- Keeps a swinging sling and shackle away from the power leads under one battery cradle of a cargo drone.
- Datum: middle of the cradle floor's underside; x points away from the sling, z up.
- Two battery sockets reach 14 mm below the floor, at x ±18, between y 33 and 58 on each side. Their four 7 mm leads run toward the sling side and climb to terminals.
- The cradle's end wall has its outer face at x = -103. A folded lip, 2.3 mm thick, lies under the floor from there to x = -77.
- A fixed deck plate has its edge at x = -132 and its top at z = 142. The leads climb between edge and wall.
- Four more leads loop down to z = 90 and must leave sideways.
- The cradle floor is 2.3 mm thick and has four 4.5 mm holes, at x ±40, y ±66, for M4 screws from above.
- Removable for service; rain must run out.
- 200 a year; tooling is to pay back over 600.

The leads need cover from below and from the sling's side, so the shield is a tray that turns up into a wall. Over 600 pieces a mould pays, and PC-ABS is tough enough for knocks. Everything opens upward, so one straight pull forms it. The walls have 1° of draft and the posts 0.6°; only the holes for the inserts, 5.6 mm across and 9 mm deep, and the short drain holes are straight.

The tray is 17.5 mm deep with 2 mm walls. That leaves 15.5 mm inside, 1.5 mm more than the sockets need. It is stepped down to clear the folded lip. The wall rises to z = 141.8 and touches the deck plate's edge, so no gap is left there for a rope.

Its side walls stop at z = 66, below the looping leads, which pass out over them. Above that only narrow returns stiffen the upright wall.

Four posts at x ±40, y ±66 meet the cradle floor and hold M4 heat-set inserts, for screws from above. Outer edges are rounded by 6 mm so that a rope slides off. Two 5 mm holes drain the floor.

The part in CadQuery (millimetres):

```python
"""Lead shield. A tray under one cradle that turns up its inner wall to the terminals, where it bears on the deck plate's edge; the arms' leads leave over its sides."""

import math
import cadquery as cq

INCH = 25.4
SHEET = 2.28
PLATE = 3.04
INSERT_D = 5.6
DRAFT_ANGLE = 1
DRAFT = math.tan(math.radians(DRAFT_ANGLE))  # of moulded walls
MID_Z = 398
STEP = 175
FRONT_Z = MID_Z + STEP / 2
CROSS_D = 2 * INCH
CROSSBAR_H = 1.375 * INCH
BAR_TOP = FRONT_Z + CROSSBAR_H / 2
DECK_Z = MID_Z + CROSS_D / 2 + PLATE
DECK_X = 42
BAY_X = 174
PACK_L = 201
PACK_H = 213
PACK_TOP = BAR_TOP + 1.5
HANGER_X = PACK_L / 2 + 0.5
HANGER_LIP = 24
PAD_T = 5
FLOOR_Z = PACK_TOP - PACK_H - PAD_T - SHEET
SHIELD_X, SHIELD_Y, SHIELD_Z, SHIELD_WALL, SHIELD_SIDE = DECK_X - BAY_X, 79, -17.5, 2, 66
SHIELD_SCREWS = [(x, y) for x in (-40, 40) for y in (-66, 66)]


def screw_posts(spots, length, insert_depth):
    """Cored posts that hang from each spot and hold an insert."""
    r, draft = INSERT_D / 2, 0.6 * DRAFT
    post = (
        cq.Workplane("XZ")
        .polyline([
            (r, 0),
            (r + 2.3, 0),
            (r + 2.3 + draft * length, -length),
            (r - draft * length, -length),
            (r - draft * insert_depth, -insert_depth),
            (r, -insert_depth),
        ])
        .close()
        .revolve(360, (0, 0, 0), (0, 1, 0))
        .val()
    )
    return cq.Workplane("XY").pushPoints(spots).eachpoint(lambda loc: post.moved(loc))


def shield_form(t=0):
    """The lead shield as a solid body, t inside its outer faces; x and z from the middle of the cradle's underside."""
    top, end, flange = DECK_Z - FLOOR_Z - 0.5, SHIELD_SCREWS[-1][0] + 12, SHIELD_X + 7
    wall, lip, under = -HANGER_X - SHEET - 0.3, HANGER_LIP - HANGER_X + 0.5, -SHEET - 0.3
    floor = SHIELD_Z + t
    room = (
        cq.Workplane("XZ")
        .polyline([(flange - 1.5, top), (flange, SHIELD_SIDE), (wall - 1.5, SHIELD_SIDE), (wall, under),
                   (lip, under), (lip + 1, 0), (end, 0), (end, top)])
        .close()
        .extrude(SHIELD_Y, both=True)
    )
    return (
        cq.Workplane("XY", origin=((SHIELD_X + end) / 2, 0, top))
        .rect(end - SHIELD_X - 2 * t, 2 * (SHIELD_Y - t))
        .extrude(floor - top, taper=DRAFT_ANGLE)
        .edges("not >Z")
        .fillet(6 - t)
        .cut(room)
    )


inside = shield_form(SHIELD_WALL).cut(screw_posts(SHIELD_SCREWS, -SHIELD_Z, 9))
drains = (
    cq.Workplane("XY", origin=(0, 0, SHIELD_Z))
    .pushPoints([(-HANGER_X, 0), (0, 0)])
    .circle(5 / 2)
    .extrude(SHIELD_WALL)
)

result = shield_form().cut(inside).cut(drains)
```
